A hand lever on a saw clamps a slotted link against the gear case. The lever stands well out from the link, and this part connects it to the clamping stud.

Heights are from the outer face of the washer that lies on the link:
- Washer: 16 mm outside, 8.4 mm bore.
- Stud: M8 × 1.25, ending at 8.8.
- Lever: a plate 3.04 thick whose inner face belongs at 14.9, with a hexagon hole 13.1 mm across flats.
- An M8 × 10 screw with a 2 mm washer holds the lever on from outside; its tip reaches down to 9.9.

The lever must turn this part without slip under 30 N at 50 mm, and must itself be clamped without rattle. Outdoor use. 100,000 a year.

Thirty newtons at 50 mm is 1.5 N m, which gives about 1.5 / (0.2 × 0.008) = 940 N on the link. The part is a long nut: a 17 mm round body 14.9 mm high, then a hexagon 13 mm across flats that drives the lever.

The body covers the 16 mm washer and leaves a shoulder round the hexagon for the lever to sit on. The hexagon is 2.84 mm high, 0.2 mm less than the plate, so the screw's washer presses on the lever and not on the nut.

One M8 thread runs right through. Stud and screw enter from opposite ends and stay 1.1 mm apart.

Every step faces along the axis, so the shape can be pressed from powder and sintered, and only the thread is cut. That avoids milling 100,000 hexagons. Zinc flake protects it, since pores spoil ordinary plating.

The part in CadQuery (millimetres):

```python
"""Depth nut."""

import math

import cadquery as cq

SHEET = 3.04
LINK_Y = 13.5
LEVER_Y = -3

NUT_L = LINK_Y - 1.6 - LEVER_Y
thread = 8

hexagon = (
    cq.Workplane("XY", origin=(0, 0, NUT_L))
    .polygon(6, 2 * 6.5 / math.cos(math.pi / 6))
    .extrude(SHEET - 0.2)
)

nut = (
    cq.Workplane("XY")
    .circle(17 / 2)
    .extrude(NUT_L)
    .union(hexagon)
    .faces(">Z")
    .workplane()
    .hole(thread)
)

result = nut
```
